Two of these flat springs, one above the other, guide the upright indenter rod of a microhardness tester without any rubbing; at 400 testers a year that makes 800. Each is gripped on the 3 mm rod between collars, 11 mm across above and 14 below at the upper leaf and smaller at the lower, and at its root by a bar that starts 62 mm from the rod's axis, with two M2.5 screws 66 mm out and 4 mm to either side. The rod sinks up to 2 mm, the pair may add no more than 1.5 gf per millimetre, it must hold the rod firmly sideways, and the upper one lies in a channel 17 mm wide.

Softness one way and stiffness the other call for thin, wide strip. The leaf is laser cut from hard-rolled stainless 301, 0.1 mm thick. It widens from 9 mm at the rod to 15 mm at the root, and a long window leaves two bands of 3 mm. Spread apart, they resist side forces and twist, yet bend like one 6 mm strip.

With about 56 mm free and both ends held level, 12EI/L³ gives 0.66 gf/mm, or 1.3 for the pair. At 2 mm of travel the bending stress is 3Etδ/L², about 36 MPa, which is very little for this strip.

The rod's hole is 3.1 mm. The root runs 8 mm past the clamping edge and has two 2.9 mm holes for its screws.

The model, in FreeCAD:

```python
"""Leaf. Its origin is on the rod; the window leaves two bands that bend easily and are stiff sideways"""

import FreeCAD as App
import Part
from FreeCAD import Vector

RIGHT = Vector(1, 0, 0)
UP = Vector(0, 0, 1)
SIDES = (-1, 1)
ORIGIN = Vector(0, 0, 0)
ROD_D = 3
LEAF_T = 0.1
LEAF_L, LEAF_EYE, LEAF_ROOT, LEAF_BAND, LEAF_WINDOW = 62, 9, (8, 15), 3, (8, 60)  # its length and its window's ends count from the rod
LEAF_SCREWS = [Vector(0, s * 4, 0) for s in SIDES]
SPOOL_BORE = ROD_D + 0.1
METRIC = {2: (0.4, 2.4, 3.8, 1.5), 2.5: (0.45, 2.9, 4.5, 2), 3: (0.5, 3.4, 5.5, 2.5), 4: (0.7, 4.5, 7, 3), 5: (0.8, 5.5, 8.5, 4), 6: (1, 6.6, 10, 5), 8: (1.25, 9, 13, 6), 10: (1.5, 11, 16, 8)}


def plate(points):
    """A plate through corners (u, v), or (u, v, radius) where they are rounded."""
    corners = [Vector(p[0], p[1], 0) for p in points]
    solid = Part.Face(Part.makePolygon(corners + corners[:1])).extrude(UP * LEAF_T)
    for u, v, radius in (p for p in points if len(p) > 2):
        middle = Vector(u, v, LEAF_T / 2)
        solid = solid.makeFillet(radius, [e for e in solid.Edges if (e.CenterOfMass - middle).Length < 1e-4])
    return solid


def drill(shape, d, depth, points=(ORIGIN,)):
    return shape.cut([Part.makeCylinder(d / 2, depth, p, UP) for p in points])


def clear(shape, d, depth, points):
    """Clearance holes for a screw."""
    return drill(shape, METRIC[d][1], depth, points)


eye, (length, width) = LEAF_EYE / 2, LEAF_ROOT
edge = [(-eye, eye, 3), (LEAF_L, width / 2), (LEAF_L + length, width / 2)]
window = [(x, eye + (width / 2 - eye) * (x + eye) / (LEAF_L + eye) - LEAF_BAND, 1.5) for x in LEAF_WINDOW]
outer, inner = [plate([(x, -y, *rest) for x, y, *rest in half] + half[::-1]) for half in (edge, window)]
part = outer.cut(inner)
part = drill(part, SPOOL_BORE, LEAF_T)
part = clear(part, 2.5, LEAF_T, [p + RIGHT * (LEAF_L + length / 2) for p in LEAF_SCREWS])

result = part
Part.show(result)
```
